- Closes the open outer side of a 166 mm wheel on a bedside machine, and keeps dirt and fingers off its bearings.
- Datum: wheel axis, z 0 at the hub's inner face, positive outward; mm.
- Wheel rim: ends at z 36. Its bore is 149.2 at z 28.5, and just inside that lip a groove opens to 150.4. The groove runs on inward, 150.2 at z 25, to the edges of the hub's eight spokes at z 23. Round the axle the hub ends at z 27 in a flat face, 28.8 to 33.6 across, which turns with the wheel.
- Axle: 12 across, stands still, ends at z 32. The cap turns with the wheel and must not touch it.
- Load: pushed on by hand, then only knocks. It may stand out to z 40.
- Indoor floors, wet cleaning.
- Two to a machine, 6,000 a year.

Nothing but its own fit has to hold this disc, so it snaps in without screws. PP suits the snap: the bead is 150.1 mm across and must pass a 149.2 mm lip, which squeezes the skirt by 0.9 / 150 = 0.6 %.

Apart from its bead the skirt is under 2 mm thick, and it reaches 11 mm into the rim, so its free edge gives while the disc keeps its other end round. Below the bead it tapers to 148.6 mm as a lead-in.

The disc is 2 mm thick. Its middle is dished by 1.2 mm, and its underside there lies at z 33, 1 mm clear of the standing axle. The skirt does not keep that gap: it ends at z 25 and nothing stops it before the spokes at z 23, so a push would slide a plain disc 1 mm inward and onto the axle. A longer skirt is not enough, as a push on the middle also bends the disc there: with E 1,400 MPa and its edge held, a 2 mm disc of 73 mm radius gives about 1 mm under 10 N. So the disc has a ring on its underside, 30 mm inside and 32.4 mm outside at its root, down to z 27.2. The hub's end face stops it after 0.2 mm; within the ring 50 N bends the disc by at most 0.5 mm more, which leaves 0.3 mm to the axle. The outer edge ends 0.2 mm inside the rim's face, so nothing catches. The mould parts on the bead and needs no slides.

CAD program (CadQuery, mm):

```python
"""Wheel cap. Grey disc with a dished middle; its bead snaps into the rim, and the ring under it stops on the hub, short of the axle."""

import cadquery as cq

# The (radius, z) outline of the cap.
half_section = [(0, 35), (40, 35), (42, 36.2), (74.4, 35.8), (74.5, 28.35), (75.03, 28.25), (75.05, 27.9), (74.3, 25), (72.8, 25), (72.6, 33.8), (42.5, 34.2),
                (40.5, 33), (16.2, 33), (16.1, 27.2), (15.1, 27.2), (15, 33), (0, 33)]

cap = cq.Workplane("XZ").polyline(half_section).close().revolve(360, (0, 0), (0, 1))

result = cap
```
